- The back of a robot's right hand, which carries the fingers and their actuators. 200 a year.
- Datum: wrist centre; z toward the fingers, palm toward −y, mm.
- Arm: a cup of 43 bore with its rim at z 107 and floor screws up to z 97.8. Four 2.9 × 9.5 tapping screws enter radially at z 103, at 45° and every 90°.
- Four fingers at x ±8.5 and ±25.5, roots 10 wide, on shafts 2.5 mm (y 0, z 178) and 2 mm (y −4.5, z 174), 68 long. Fingers must be replaceable.
- Four actuators 10 × 10 × 38, centred on y 6, from z 128; two M2.5 threads each in the back face, at z 133 and 144.
- Palm shell meets it at y 0; 2.2 mm tapping screws at (x, z) −12, 117; 0, 160; −17, 160.
- A 4 mm lead enters from +x at z 112.
- Load: 3.5 kg at the knuckles.

Four pockets, cable grooves that cross them, and screw holes from three sides would need a mould with many slides. At 200 a year the frame is sintered in PA12 and painted.

Each actuator drops from the palm side into a pocket 10.4 mm wide, which leaves 6.6 mm ribs between neighbours. Two screws through the back hold it. Grooves below the pockets gather the leads.

At the knuckles, slots 10.8 mm wide leave five lugs for the two shafts. Printed holes aren't true enough, so the seats are reamed 0.03 mm under the shafts, which can be driven out to change a finger. The middle lug is printed 0.1 mm over, because the reamer doesn't reach it.

A stub 42.6 mm across enters the arm's cup. It joins the hand through a neck 28 × 12.5 mm, which sees 34 N × 71 mm / (28 × 12.5² / 6) = 3.3 MPa, low for PA12.

The model, in build123d:

```python
"""Right hand frame."""

import math
from bisect import bisect
from dataclasses import dataclass, replace
from functools import cache
from itertools import accumulate
from build123d import *

BUTTON = "ISO7380"
SUNK = "ISO10642"
TAPPING = "TAPPING"
PITCH = {2.5: 0.45, 3: 0.5, 4: 0.7, 5: 0.8, 6: 1, 8: 1.25, 10: 1.5}
CLEARANCE = {2.2: 2.6, 2.5: 2.9, 2.9: 3.4, 3: 3.4, 4: 4.5, 5: 5.5, 6: 6.6, 8: 9, 10: 11}
CAP_HEAD = {2.2: 4.2, 2.5: 4.5, 2.9: 5.5, 3: 5.5, 4: 7, 5: 8.5, 6: 10, 8: 13, 10: 16}
CUT = Mode.SUBTRACT
Y = Vector(0, 1, 0)
Z = Vector(0, 0, 1)


def facing(way, *points):
    """Frames at the points, with z along the way."""
    return tuple(Plane(Vector(p), z_dir=way).location for p in points)


def radial(r, z, angles):
    return tuple(Rot(0, 0, a) * Pos(r, 0, z) * Rot(0, 90, 0) for a in angles)


@dataclass(frozen=True)
class Screws:
    """One pattern of screws. Each seat lies under a head, with z out of the work; room is the depth of the counterbore."""
    kind: str
    d: float
    length: float
    seats: tuple
    room: float = 0

    def at(self, *places):
        return replace(self, seats=tuple(place * seat for place in places for seat in self.seats))

    def seen_from(self, place):
        return self.at(place.inverse())

    def threads(self, grip):
        """The tapped holes of a bought unit that lies grip under the heads."""
        return [{"male": False, "d": self.d, "pitch": PITCH[self.d], "from": (s * Pos(0, 0, -grip)).position, "to": (s * Pos(0, 0, -self.length - 2 * PITCH[self.d])).position} for s in self.seats]


FLANGE_Z = 92
ADAPTER_D = 48
PALM_Z = 107
PALM_END = 168
STUB_SCREWS = Screws(TAPPING, 2.9, 9.5, radial(ADAPTER_D / 2, PALM_Z - 4, (45, 135, 225, 315)))
PALM_SCREWS = Screws(TAPPING, 2.2, 9.5, facing(-Y, (12, -3, 117), (0, -3, 160), (17, -3, 160)), 25)
PALM_ROWS = [(PALM_Z + 0.5, -23, 23, -21, 20, 2.3, 0), (116, -30, 29, -22, 19, 3, 0), (130, -36, 35, -21, 17, 4, 0), (150, -36, 36, -18, 16, 4.5, 0), (PALM_END, -35, 35, -13, 15, 5, 0)]
FINGER_PITCH = 17
KNUCKLE_Z = 178
FINGERS = {"index": (-1.5, "Fingertip"), "middle": (-0.5, "Long fingertip"), "ring": (0.5, "Fingertip"), "little": (1.5, "Short fingertip")}
FINGER_PIN, KNUCKLE_PIN, KNUCKLE_PIN_L = 2, 2.5, 68
LINK_ANCHOR = (-4.5, -4)
KNUCKLE_SHAFTS = [(KNUCKLE_PIN, 0, KNUCKLE_Z), (FINGER_PIN, LINK_ANCHOR[0], KNUCKLE_Z + LINK_ANCHOR[1])]  # diameter, y, z
ACTUATOR_W = 10
ACTUATOR_Y = 6
ACTUATOR_Z = 128
ACTUATOR_L = 38
ACTUATOR_SCREWS = Screws(BUTTON, 2.5, 6, facing(Y, *((0, ACTUATOR_W / 2 + 2.5, z) for z in (5, 16))), 8)
SHAFT_GRIP = 0.03  # of the knuckle shafts in the reamed nylon frame; they are driven out to change a finger


def outline(points, plane=Plane.XY, radius=0):
    with BuildSketch(plane) as sketch:
        with BuildLine():
            Polyline(*points, close=True)
        make_face()
        if radius:
            fillet(sketch.vertices(), radius)
    return sketch.sketch


def prism(points, low, high, plane=Plane.XY, radius=0, mode=Mode.ADD):
    extrude(outline(points, plane.offset(low), radius), high - low, dir=plane.z_dir, mode=mode)


def block(xs, ys, zs, radius=0, mode=Mode.ADD):
    prism([(xs[0], ys[0]), (xs[1], ys[0]), (xs[1], ys[1]), (xs[0], ys[1])], *sorted(zs), radius=radius, mode=mode)


def discs(d, low, high, spots=((0, 0),), plane=Plane.XY, bore=0, mode=Mode.ADD):
    with BuildSketch(plane.offset(low)) as sketch:
        with Locations(*spots):
            Circle(d / 2)
            if bore:
                Circle(bore / 2, mode=CUT)
    extrude(sketch.sketch, high - low, dir=plane.z_dir, mode=mode)


def holes(seats, d, depth, above=0):
    with Locations(*(seat * Pos(0, 0, (above - depth) / 2) for seat in seats)):
        Cylinder(d / 2, depth + above, mode=CUT)


def clearance_holes(*patterns):
    for p in patterns:
        holes(p.seats, CLEARANCE[p.d], p.length)
        if p.kind == SUNK:
            with Locations(*(seat * Pos(0, 0, 1) for seat in p.seats)):
                Cone(p.d / 2, 1.12 * p.d + 1, 0.62 * p.d + 1, align=(Align.CENTER, Align.CENTER, Align.MAX), mode=CUT)
        elif p.room:
            holes(p.seats, math.floor(CAP_HEAD[p.d] + 1), 0, p.room)


def tapped_holes(*patterns, through=0):
    """Threads two pitches past the screws' tips and drilled two more, or tapped right through; pilot holes for screws that cut their own thread."""
    for p in patterns:
        if p.kind == TAPPING:
            holes(p.seats, round(0.78 * p.d, 1), p.length + 1)
        elif through:
            holes(p.seats, p.d, p.length + through)
        else:
            holes(p.seats, p.d, p.length + 2 * PITCH[p.d])
            holes(p.seats, round(p.d - PITCH[p.d] + 0.01, 1), p.length + 4 * PITCH[p.d])


def skin_section(x, y0, y1, z0, z1, n, mid, side):
    """The outline across a link: y0 to y1 wide at height mid, z0 to z1 high. n: 2 an ellipse, 6 nearly square, for each half."""
    y, half, edges = (y0 + y1) / 2, (y1 - y0) / 2, []
    for high, power in zip((z1 - mid, z0 - mid), n):
        turns = [k * math.pi / 400 for k in range(401)]
        rise = [math.sin(t) ** (2 / power) if 0 < k < 400 else 0 for k, t in enumerate(turns)]
        fine = [(x, y + half * math.copysign(abs(math.cos(t)) ** (2 / power), math.cos(t)), mid + high * r) for t, r in zip(turns, rise)]
        run = [0, *accumulate(map(math.dist, fine, fine[1:]))]
        spots = [(bisect(run, s) - 1, s) for s in (run[-1] * k / 12 for k in range(1, 12))]
        points = [Vector(fine[0]), *(Vector(fine[i]) + (Vector(fine[i + 1]) - Vector(fine[i])) * ((s - run[i]) / (run[i + 1] - run[i])) for i, s in spots), Vector(fine[-1])]
        ways = [Z * math.copysign(run[-1] / 12, way * high) for way in (1, -1)]
        edges.append(Edge.make_spline(points, ways, parameters=list(range(13)), scale=False))
    return Wire([edges[side < 0], Edge.make_line((x, y0, mid), (x, y1, mid))] if side else edges)


def rounded_end(row, depth, how, fall=1.3, power=4):
    """Rows that close an end as a "dome", or as a barrel about "z", whose faces fall away by that much and to that power."""
    x, y0, y1, z0, z1, n, mid = row
    y, rows = (y0 + y1) / 2, []
    for f in (1, 0.99, 0.97, 0.93, 0.87, 0.8, 0.7, 0.6, 0.5, 0.4, 0.3, 0.2, 0.12):
        fz = f if how == "dome" else 1 - (1 - f) ** power * fall
        rows.append((x - depth * (1 - math.sqrt(1 - f * f)), y + (y0 - y) * f, y + (y1 - y) * f, mid + (z0 - mid) * fz, mid + (z1 - mid) * fz, n, mid))
    return rows


def even(rows, count=22):
    """Rows at even steps, on curves that pass through the given ones and never overshoot them."""
    flat = [(*r[:5], *(r[5] if isinstance(r[5], tuple) else (r[5], r[5])), r[6]) for r in rows]
    steps = [math.hypot(b[0] - a[0], max(abs(v - u) for u, v in zip(a[1:5], b[1:5]))) for a, b in zip(flat, flat[1:])]
    rates = [[(v - u) / h for u, v in zip(a, b)] for a, b, h in zip(flat, flat[1:], steps)]
    slopes = [rates[0], *([2 * p * q / (p + q) if p * q > 0 else 0 for p, q in zip(a, b)] for a, b in zip(rates, rates[1:])), rates[-1]]
    out = []
    for i in range(count):
        s, k = i * sum(steps) / (count - 1), 0
        while k < len(steps) - 1 and s > steps[k]:
            s, k = s - steps[k], k + 1
        t, h = s / steps[k], steps[k]
        r = [(1 + 2 * t) * (1 - t) ** 2 * a + t * (1 - t) ** 2 * h * p + t * t * (3 - 2 * t) * b + t * t * (t - 1) * h * q for a, b, p, q in zip(flat[k], flat[k + 1], slopes[k], slopes[k + 1])]
        out.append((*r[:5], (r[5], r[6]), r[7]))
    return out


def skin(rows, wall=0, end=None, side=0, past=0):
    """A smooth solid along z, or with a wall the room inside it. side gives the back (1) or front (-1) half, which reaches past the parting by past."""
    rows = [(r[0], r[1] + wall, r[2] - wall, r[3] + wall, r[4] - wall, r[5], r[6] - side * past) for r in rows]
    rows = rows[:-1] + rounded_end(rows[-1], *end) if end else rows
    return Solid.make_loft([Plane.ZX * skin_section(*r, side) for r in even(rows)])


@cache
def make_left_hand_frame():
    with BuildPart() as frame:
        add(skin(PALM_ROWS, side=1))
        discs(ADAPTER_D - 5.4, FLANGE_Z + 7, PALM_Z + 0.2)
        block((-14, 14), (0.5, 13), (PALM_Z, PALM_Z + 3))
        prism([(-8.5, PALM_END + 0.4), (0.5, PALM_END + 0.4), (0.5, PALM_END - 2), (8.5, PALM_END - 2), (8.5, KNUCKLE_Z), (-8.5, KNUCKLE_Z)], -KNUCKLE_PIN_L / 2, KNUCKLE_PIN_L / 2, Plane.YZ)
        discs(17, -KNUCKLE_PIN_L / 2, KNUCKLE_PIN_L / 2, [(0, KNUCKLE_Z)], Plane.YZ)
        for k, _ in FINGERS.values():
            x, half = k * FINGER_PITCH, ACTUATOR_W / 2
            block((x - 5.4, x + 5.4), (-10, 12), (PALM_END + 0.2, KNUCKLE_Z + 10), mode=CUT)
            block((x - half - 0.2, x + half + 0.2), (-1, ACTUATOR_Y + half), (ACTUATOR_Z - 0.2, ACTUATOR_Z + ACTUATOR_L + 0.2), mode=CUT)
            block((x - 3, x + 3), (-1, ACTUATOR_Y + 4), (ACTUATOR_Z - 5, PALM_END + 1), mode=CUT)
            clearance_holes(ACTUATOR_SCREWS.at(Pos(x, ACTUATOR_Y, ACTUATOR_Z)))
        block((-27, 27), (-1, 8), (ACTUATOR_Z - 6.5, ACTUATOR_Z - 2), mode=CUT)  # leads
        block((-40, -5), (-1, 4.5), (109.5, 114), mode=CUT)
        block((-14, -4), (-1, 8), (109.5, ACTUATOR_Z - 3), mode=CUT)
        for d, *spot in KNUCKLE_SHAFTS:
            discs(d - SHAFT_GRIP, -40, 40, [tuple(spot)], Plane.YZ, mode=CUT)
            discs(d + 0.1, -5, 5, [tuple(spot)], Plane.YZ, mode=CUT)  # the reamer doesn't reach the middle lug
        tapped_holes(STUB_SCREWS, PALM_SCREWS)
    return frame.part


maker = make_left_hand_frame

with BuildPart() as other:
    add(maker())
    mirror(about=Plane.YZ, mode=Mode.REPLACE)

result = other.part
```
